Design the sheet from which a servo motor's stator core is stacked, 50 mm long.

- Around it: an aluminium frame with a bore of 122 mm, which runs at about 100 °C. It slides on at 150 °C over epoxy, which fills the gap of 0.08 mm and cures at that heat, so the cold fit is 0.18 mm tight.
- Inside it: a rotor 80 mm across with eight magnet poles, turning at up to 3000 rpm (200 Hz in the iron).
- Twelve coils, one to a tooth, each of 128 turns of 0.56 mm wire. A needle winds them from the bore, and needs a lane of 1.8 mm between coils. Slot paper is 0.25 mm thick.
- Each tooth carries about 0.85 mWb with warm magnets. Keep the iron below 1.7 T.
- The moulded end rings locate by two 1.5 mm pegs, 56 mm from the axis and 150° apart.
- Needed: three million a year, a hundred to each core.

Three million sheets a year call for stamping, here from 0.5 mm M400-50A strip. Bore, slots and outside are cut in one stroke, so they run true to each other. The ring is closed: it bears the frame's squeeze and has no joints in the flux path.

Teeth 11 mm wide carry 0.85 mWb / (11 × 50 mm²) = 1.55 T. The slots have a round floor at radius 54.2, so the yoke is 6.85 mm deep all round. It takes at most 0.58 of a tooth's flux, or 1.4 T. A deeper yoke would only take room from the copper, which fills about 53% of each coil's window.

The bore of 81.2 leaves an air gap of 0.6 mm. Shoes 18.8 wide spread the flux and leave openings of about 2.3 mm for the needle. Their backs lie 43 mm from the axis, so they are 2.77 mm thick where they leave the tooth. With the flux spread evenly each side passes 0.24 of it: 0.204 mWb / (2.77 × 50 mm²) = 1.5 T. Backs at 42 would leave only 1.77 mm, and 2.3 T there, which misses the limit of 1.7 T by 0.6 T. The slots' floor is at 54.2 rather than 53.5 to give the copper its room back. The designer of the end rings and slot papers is asked to fit both to a slot from 43 to 54.2, and to set the rings' terminal pins, with their holes in the connection board, 0.3 mm further out, so that 1 mm of plastic stays on each side of them. The outside is 122.1, which is 0.1 over the frame's bore. That alone would not hold: from 20 to 100 °C the aluminium outgrows the steel by 122 × 80 × 11.5e-6 = 0.11 mm. The cured epoxy adds 0.08, so about 0.07 mm of squeeze is left at that heat. The two 1.6 mm peg holes lie behind teeth, where the flux parts to both sides.

The model, in build123d:

```python
"""Stator lamination. A closed ring, which is wound by needle."""

from math import cos, radians, sin
from build123d import *

FRAME_BORE = 122
SHEET_T = 0.5
STATOR_D, STATOR_BORE, TEETH, TOOTH_W, SHOE_W, SHOE_BACK = FRAME_BORE + 0.1, 81.2, 12, 11, 18.8, 43  # the shoes' back keeps them below 1.7 T beside the tooth
YOKE_R = 54.2  # the slots' round floor, so that the yoke is equally deep all round
HALF_SLOT = 180 / TEETH
PEG_HOLE = 1.6
PEG_R = 56
CORE_PEG_ANGLE = 75


def polar(r, angle):
    return r * cos(radians(angle)), r * sin(radians(angle))


CORE_PEGS = [polar(PEG_R, side * CORE_PEG_ANGLE) for side in (-1, 1)]


def shoes(bore):
    with BuildSketch() as outline:
        with PolarLocations(SHOE_BACK, TEETH, HALF_SLOT):
            Rectangle(TOOTH_W / 2, SHOE_W, align=(Align.MAX, Align.CENTER))
        Circle(bore / 2, mode=Mode.SUBTRACT)
    return outline.sketch


with BuildPart() as sheet:
    with BuildSketch():
        Circle(STATOR_D / 2)
        Circle(YOKE_R, mode=Mode.SUBTRACT)
        with PolarLocations(SHOE_BACK, TEETH, HALF_SLOT):
            Rectangle(YOKE_R - SHOE_BACK + 1, TOOTH_W, align=(Align.MIN, Align.CENTER))
        add(shoes(STATOR_BORE))
        with Locations(*CORE_PEGS):
            Circle(PEG_HOLE / 2, mode=Mode.SUBTRACT)
    extrude(amount=SHEET_T)

result = sheet.part
```
